Between the two belts of a lifting conveyor lie its motor and electronics, which need a lid. Datum: the deck's centre. Four pillars with M4 threads stand at (±100, ±108), 60 mm high. The belts' inner edges run at y ±124, and further covers begin at x ±175. A plastic runner 5 mm thick lies on the lid along each row of pillars, held by the same screws; its top should end 1 mm below the belts, which run 68 mm above the pillars' feet. If a tote slips off a belt, one runner takes 245 N, spread over 400 mm. The motor's top is 4 mm under the pillars' tops near x 140; units in the middle are 28 mm lower. The lid is lifted with the deck. 300 a year.

Pillars at 60 mm, a 5 mm runner and a finished height of 67 mm leave exactly 2 mm for the lid. It can be a flat sheet, laser-cut from brushed 5052 aluminium, since it rides on the lift.

The outline is 346 × 238 mm. That leaves 5 mm to each belt, enough for a belt that wanders, and 2 mm to the neighbouring covers.

A slipped tote puts about 0.6 N/mm on the 200 mm between two pillars. If only a 60 mm strip of sheet carries it, the stress is 77 MPa and the lid sags between 4 and 5 mm. I accept that, because the sag comes at mid-span, where the units lie 28 mm down; the motor sits beyond the pillars. Folded edges would stiffen the lid, but would reach down towards the wiring and the motor. The holes are 4.5 mm, for the screws that come through the runners.

The part in CadQuery (millimetres):

```python
"""Deck cover."""

import cadquery as cq

BLADE_Y = 119
MOUTH_X = 175
COVER_POST = (100, 108)
COVER_T = 2
CLEAR = {3: 3.4, 4: 4.5, 5: 5.5, 6: 6.6, 8: 9}

cover = (
    cq.Workplane("XY")
    .rect(2 * MOUTH_X - 4, 2 * BLADE_Y)
    .extrude(COVER_T)
    .edges("|Z")
    .fillet(3)
)

# Holes
posts = (
    cq.Workplane("XY")
    .rarray(2 * COVER_POST[0], 2 * COVER_POST[1], 2, 2)
    .circle(CLEAR[4] / 2)
    .extrude(COVER_T)
)

result = cover.cut(posts)
```
